- Body of a robot arm joint; it holds the drive and carries the next link at right angles. 120 a year.
- Datum: joint axis z, from the seam at the output.
- Shaft seal: 118 outside, seated at z 4.5.
- Drive: flange 115 across, bearing on a face at z 27, held by twelve M4 on a 102 circle. Its 93.96 land, just behind, centres it. Motor and boards behind are up to 93 across; plugs and leads need room round them.
- Cap: spigot 118.9, 11.8 long with an O-ring, against the end at z 142; three radial M3.
- Next link: axis at z 78, spigot 99.9 x 16, shoulder 86 from the joint axis, eight radial M4 at half its depth. Leads cross to it.
- Load: 200 N m peak about either axis.
- Indoors, painted.

Two hollow barrels that meet at right angles would be mostly chips if milled from solid. At 120 a year a pattern and one core pay, so it is sand-cast in A356 and milled only at its three openings. The core leaves 2 mm a side in the link's socket for that.

The main barrel is 126 mm across with a 5 mm wall. A ring 14 mm deep stands inside it. It is bored to 94 mm to centre the drive, and takes the twelve screws: 200 / (12 x 0.051) = 327 N of shear on each.

The side port is 112 mm across. Its socket wall of 6 mm takes countersunk M4 heads, and eight screws share 200 / (8 x 0.05) = 500 N each. Only a 60 mm window joins port and barrel, so leads pass and the barrel's wall stays nearly whole. A 6 mm fillet blends the two outside.

The model, in FreeCAD:

```python
"""Large housing."""

import math
import FreeCAD as App
import Part
from FreeCAD import Vector

CLEAR = {2.5: 2.9, 3: 3.4, 4: 4.5, 5: 5.5, 6: 6.6, 8: 9}  # ISO 273, medium
SUNK = 0.2  # a countersunk head lies this far under its face
EDGE = 0.5  # lead-in chamfer of turned pieces
SEAL_SEAT = 4.5
od, length, port_z, port_face, port_d, blend = 126, 142, 78, 86, 112, 6
room, socket, spigot, window, mouth, seal, cap_seat, cap_deep = 116, 100, 16, (78, 60), 116, 118, 119, 12
screw, radials, bolts, gear_pcd, seat = 4, 8, 12, 102, 22
case_d, case_t, ring = 93, 5, 14
CAP_SCREWS = 3
pilot = case_d + 1
ring_z = seat + case_t
X = Vector(1, 0, 0)
Z = Vector(0, 0, 1)


def polar(radius, angle, z=0):
    return Vector(radius * math.cos(math.radians(angle)), radius * math.sin(math.radians(angle)), z)


def countersink(at, normal, size, depth):
    """For ISO 10642 heads."""
    hole = Part.makeCylinder(CLEAR[size] / 2, depth + 1, at + normal * 0.5, -normal)
    top, bottom = 1.12 * size + SUNK + 0.2, size / 4
    head = Part.makeCone(top, bottom, top - bottom, at + normal * 0.2, -normal)
    return hole.fuse(head)


def rod(d, start, end):
    way = end - start
    return Part.makeCylinder(d / 2, way.Length, start, way)


def barrel(start, end):
    """The barrel's cylinder, with its seam away from the port."""
    return rod(od, Vector(0, 0, start), Vector(0, 0, end)).rotated(Vector(0, 0, 0), Z, 180)


def housing_outside():
    """The barrel and its side port, blended where they meet."""
    body = barrel(0.5, length).fuse(rod(port_d, Vector(0, 0, port_z), Vector(port_face, 0, port_z)))
    body = body.removeSplitter()
    return body.makeFillet(blend, [e for e in body.Edges if isinstance(e.Curve, Part.BSplineCurve)])


def port_chamber(d, reach):
    """The room in the side port, outside the barrel's wall."""
    chamber = rod(d, Vector(0.38 * od, 0, port_z), Vector(reach, 0, port_z))
    chamber = chamber.cut(barrel(-1, length + 1))
    opening = rod(window[1], Vector(0.3 * od, 0, window[0]), Vector(od / 2 + 0.3, 0, window[0]))
    return chamber.fuse(opening).removeSplitter()


def barrel_room():
    """The turned room through the barrel, from corners (diameter, z)."""
    ring_top = ring_z + ring
    r = 3
    lower = [(0, 0), (seal + 2, 0), (seal, 1), (seal, SEAL_SEAT), (mouth, SEAL_SEAT), (mouth, ring_z),
             (pilot + 2 * EDGE, ring_z), (pilot, ring_z + EDGE), (pilot, ring_top), (room - 2 * r, ring_top)]
    upper = [(room, ring_top + r), (room, length - cap_deep), (cap_seat, length - cap_deep),
             (cap_seat, length - EDGE), (cap_seat + 2 * EDGE, length), (0, length), (0, 0)]
    lower = [Vector(d / 2, 0, z) for d, z in lower]
    upper = [Vector(d / 2, 0, z) for d, z in upper]
    s = r * math.sqrt(0.5)
    middle = Vector(room / 2 - r + s, 0, ring_top + r - s)
    corner = Part.Arc(lower[-1], middle, upper[0]).toShape()
    profile = Part.Wire(Part.makePolygon(lower).Edges + [corner] + Part.makePolygon(upper).Edges)
    return Part.Face(profile).revolve(Vector(0, 0, 0), Z, 360)


CAST_STOCK = 2

housing = housing_outside()
housing = housing.cut(port_chamber(socket - 2 * CAST_STOCK, port_face + 1))
housing = housing.cut(barrel_room())

# socket in the side port, with its lead-in
housing = housing.cut(rod(socket, Vector(port_face - spigot - 0.3, 0, port_z), Vector(port_face, 0, port_z)))
housing = housing.cut(Part.makeCone(socket / 2, socket / 2 + EDGE, EDGE, Vector(port_face - EDGE, 0, port_z), X))

# gear screws, tapped through the ring
holes = []
for k in range(bolts):
    at = polar(gear_pcd / 2, 180 / bolts + 360 * k / bolts, ring_z - 0.5)
    holes.append(Part.makeCylinder(screw / 2, ring + 1, at))

# radial screws round the port
for k in range(radials):
    angle = math.radians(360 * (k + 0.5) / radials)
    normal = Vector(0, -math.sin(angle), math.cos(angle))
    at = Vector(port_face - spigot / 2, 0, port_z) + normal * (port_d / 2)
    holes.append(countersink(at, normal, screw, (port_d - socket) / 2))

# lid screws
for k in range(CAP_SCREWS):
    angle = 360 * (k + 0.5) / CAP_SCREWS
    holes.append(countersink(polar(od / 2, angle, length - 5), polar(1, angle), 3, (od - cap_seat) / 2))

for hole in holes:
    housing = housing.cut(hole)

result = housing.removeSplitter()
Part.show(result)
```
